Front shell of a small touch monitor that swings about its upper edge on a portable tool. Origin on the hinge axis at mid-width; y up the glass, z toward the viewer, in mm.

- Touch glass: x ±55.6, y −13.5 to −87, 1.1 thick, upper and lower corners cut by 3.6. It must end flush with the front.
- Display behind it: x ±51.3, y −23.6 to −81.7, 4.4 thick.
- Hinge shafts: 5 wide with flats 3 apart, x 35 to 44.4 on both sides, 0.2 N m each.
- The tool's own knuckles fill the axis within x ±14.7 and beyond ±45.
- Back shell meets it at z 0, and its screw bosses at z −2; tapping screws 2.2 × 6.5 from behind, heads seated at z −3.5, at (±39.8,−5.5) and (±45,−87).
- The tool's front wall stands 7 behind the axis and ends in an edge 6.7 above it. Swung right up, about 170° from its working lean, the monitor stops on that edge.
- The display's lead passes along the axis into the shell, through a way 4 across.
- Folded, it sits between guards 125 apart.
- A finger presses with 2 N anywhere on the glass.

Quantity: 3,000 a year.

The shell has to hold glass, display and two hinges in 6 of depth. It is injection-moulded PC-ABS with 2 walls, thinned to 0.8 under the glass and to 0.6 behind the inner ends of the grip grooves, and open at z 0 so that the mould parts there.

The glass lies in a recess 0.3 larger all round, on a ledge at z 4.8, and a 0.1 tape between them brings it flush with the front at 6. A ledge at z 4.9 would leave the tape no room and the glass 0.1 proud. The lower one is 0.8 thick; a finger's 2 N on 10 of its length bends it most along the bottom, where it stands out 5.3, at 2 × 5.3 / (10 × 0.8² / 6) = 10 MPa, which PC-ABS bears easily. The ledge is at least 4 wide at the sides, which gives the adhesive a continuous band. The display fills the opening inside it.

Two ears, x 15.3 to 44.4, fit between the tool's knuckles with 0.6 to spare. Each has half a flat-sided seat for the hinge shaft, and the back shell has the other half. The upper screws sit 5.5 from the axis and clamp both halves on the flats. Ribs carry the torque from the ears to a cross rib above the display. Pads on the ears, x 21.5 to 38 and 0.6 proud of the front, land on the edge of the tool's front wall when the monitor is swung right up.

Grips on both sides reach x ±62, 0.5 inside the guards, with 11 grooves each for wet fingers.

The model, in FreeCAD:

```python
"""Bezel."""

import math
import FreeCAD as App
import Part
from FreeCAD import Vector

DRAFT = math.radians(1)
SMALL_BOSS = 4.6
SMALL_PILOT = 1.75
HALF_T = 6
SHELL_WALL = 2
MONITOR_EDGE = [(56.5, -8), (61, -12.5), (61, -88), (56.5, -92.5)]
GLASS_EDGE, GLASS_T = [(52, -13.5), (55.6, -17.1), (55.6, -83.4), (52, -87)], 1.1
TAPE_T = 0.1  # between the glass and its ledge
SCREEN_X, SCREEN_Y = 51.3, (-81.7, -23.6)
EAR_X, EAR_PAD_X, GRIP_Y, GRIP_RIBS = (15.3, 44.4), (21.5, 38), (-66, -28), 11
MONITOR_SCREWS = [(39.8, -5.5), (45, -87)]  # the upper ones clamp the shells on the hinges' shafts
SHAFT_D = 5
SHAFT_AF = 3
SHAFT_X = 35
RIB_Y = -22.4


def outline(points, r, inset, z):
    """Edges of a convex, counterclockwise polygon, drawn in by inset, its corners then rounded by r."""
    corners = [Vector(x, y, z) for x, y in points]
    normals = []
    for p, q in zip(corners, corners[1:] + corners[:1]):
        side = q - p
        normals.append(Vector(side.y, -side.x, 0).normalize())

    rounds = []
    for p, n0, n1 in zip(corners, normals[-1:] + normals[:-1], normals):
        miter = (n0 + n1) * (1 / (1 + n0.dot(n1)))
        centre = p - miter * (inset + r)
        middle = Vector(miter).normalize()
        rounds.append([centre + n * r for n in (n0, middle, n1)])

    edges = []
    for a, b in zip(rounds, rounds[1:] + rounds[:1]):
        if r:
            edges.append(Part.Arc(*a).toShape())
        edges.append(Part.makeLine(a[2], b[0]))
    return edges


def stack(outlines):
    """The solid through outlines at different heights, with flat sides and conical corners."""
    faces = [Part.Face(Part.Wire(edges)) for edges in (outlines[0], outlines[-1])]
    for lower, upper in zip(outlines, outlines[1:]):
        for a, b in zip(lower, upper):
            a0, a1 = [v.Point for v in a.Vertexes]
            b0, b1 = [v.Point for v in b.Vertexes]
            if isinstance(a.Curve, Part.Circle):
                angle = math.degrees(a.LastParameter - a.FirstParameter)
                faces.append(Part.makeLine(a0, b0).revolve(a.Curve.Center, Vector(0, 0, 1), angle))
            else:
                faces.append(Part.Face(Part.makePolygon([a0, a1, b1, b0, a0])))
    return Part.makeSolid(Part.makeShell(faces))


def drafted(points, z0, z1):
    """The polygon lies at z0, and is drawn in by the draft on its way to z1."""
    inset = abs(z1 - z0) * math.tan(DRAFT)
    return stack([outline(points, 0, 0, z0), outline(points, 0, inset, z1)])


def block(x0, x1, y0, y1, z0, z1):
    """The rectangle lies at z0, and is drawn in by the draft on its way to z1."""
    return drafted([(x0, y0), (x1, y0), (x1, y1), (x0, y1)], z0, z1)


def posts(places, d, z0, z1):
    """They stand on z0 and taper down to z1."""
    height = z0 - z1
    return [
        Part.makeCone(d / 2, d / 2 - height * math.tan(DRAFT), height, Vector(x, y, z0), Vector(0, 0, -1))
        for x, y in places
    ]


def pair(solid):
    return [solid, solid.mirror(Vector(0, 0, 0), Vector(1, 0, 0))]


def both(points):
    """Points of the right half, and their mirror images."""
    return [*((-x, y) for x, y in points), *points[::-1]]


def monitor_half(inset):
    """The front of the monitor with its ears, or the room in it."""
    depth = HALF_T - inset
    edge = both(MONITOR_EDGE)
    r = 3.5 - inset
    chamfer = 1.8 - inset / 2
    shoulder = depth - chamfer * math.cos(DRAFT)
    drawn_shoulder = shoulder * math.tan(DRAFT)
    drawn_top = depth * math.tan(DRAFT) + chamfer
    half = stack([
        outline(edge, r, inset, 0),
        outline(edge, r - drawn_shoulder, inset + drawn_shoulder, shoulder),
        outline(edge, r - drawn_top, inset + drawn_top, depth),
    ])
    ears = [(EAR_X[0] + inset, EAR_X[1] - inset, depth)]
    if not inset:
        ears.append((*EAR_PAD_X, HALF_T + 0.6))
    for x0, x1, r in ears:
        arc = Part.Arc(
            Vector(x0, r, 0),
            Vector(x0, r * math.sqrt(0.5), r * math.sqrt(0.5)),
            Vector(x0, 0, r),
        ).toShape()
        lines = Part.makePolygon([
            Vector(x0, 0, r),
            Vector(x0, -11, r),
            Vector(x0, -13, depth),
            Vector(x0, -13, 0),
            Vector(x0, r, 0),
        ])
        profile = Part.Face(Part.Wire([arc] + lines.Edges))
        ear = profile.extrude(Vector(x1 - x0, 0, 0)).common(block(x0, x1, -20, 20, 0, 8))
        half = half.fuse(pair(ear))
    return half


def monitor_shell():
    grip = drafted([
        (58, GRIP_Y[0]), (60.5, GRIP_Y[0]), (62, GRIP_Y[0] + 2),
        (62, GRIP_Y[1] - 2), (60.5, GRIP_Y[1]), (58, GRIP_Y[1]),
    ], 0, HALF_T - 1)
    shell = monitor_half(0).fuse(pair(grip)).cut(monitor_half(SHELL_WALL))

    # rib that takes the hinge's shaft
    shaft_rib = block(SHAFT_X + 0.5, SHAFT_X + 2.3, -9, 3, 4.5, 0).common(monitor_half(1))
    shell = shell.fuse(pair(shaft_rib))

    # they carry the ears' walls on to a cross rib
    for x in (EAR_X[0] + 1.1, EAR_X[1] - 1.1):
        shell = shell.fuse(pair(block(x - 0.8, x + 0.8, RIB_Y, -9, 4.5, 0)))
    shell = shell.fuse(block(-59.5, 59.5, RIB_Y - 0.8, RIB_Y + 0.8, 4.5, 0))

    # the seats of the hinges' shafts and the way of the screen's lead
    seat = Part.makeBox(50 - SHAFT_X, SHAFT_D, SHAFT_AF, Vector(SHAFT_X, -SHAFT_D / 2, -SHAFT_AF / 2))
    lead = Part.makeCylinder(2, 2 * EAR_X[0] + 6, Vector(-EAR_X[0] - 3, 0, 0), Vector(1, 0, 0))
    return shell.cut(pair(seat)).cut(lead)


ledge = HALF_T - GLASS_T - TAPE_T
glass = Part.Face(Part.Wire(outline(both(GLASS_EDGE), 1, -0.3, ledge))).extrude(Vector(0, 0, HALF_T + 1 - ledge))
screen = Part.makeBox(
    2 * SCREEN_X + 0.6, SCREEN_Y[1] - SCREEN_Y[0] + 0.6, HALF_T,
    Vector(-SCREEN_X - 0.3, SCREEN_Y[0] - 0.3, 0),
)

step = (GRIP_Y[1] - GRIP_Y[0] - 7) / (GRIP_RIBS - 1)
grooves = []
for k in range(GRIP_RIBS):
    y = GRIP_Y[0] + 1 + k * step
    corners = [(58.2, y + 3.8), (62.5, y - 0.5), (62.5, y + 0.9), (58.2, y + 5.2), (58.2, y + 3.8)]
    groove = Part.Face(Part.makePolygon([Vector(px, py, HALF_T - 1.4) for px, py in corners]))
    grooves += pair(groove.extrude(Vector(0, 0, 1.4)))

pilots = [
    Part.makeCylinder(SMALL_PILOT / 2, ledge - 1 + 2, Vector(x, y, -2))
    for x, y in both(MONITOR_SCREWS)
]

bezel = (
    monitor_shell()
    .cut(glass)
    .cut(screen)
    .cut(grooves)
    .fuse(posts(both(MONITOR_SCREWS), SMALL_BOSS, HALF_T - SHELL_WALL, -2))
    .fuse(posts(both(MONITOR_SCREWS[:1]), 5.8, HALF_T - SHELL_WALL, 0))
    .cut(pilots)
    .removeSplitter()
)

result = bezel
Part.show(result)
```
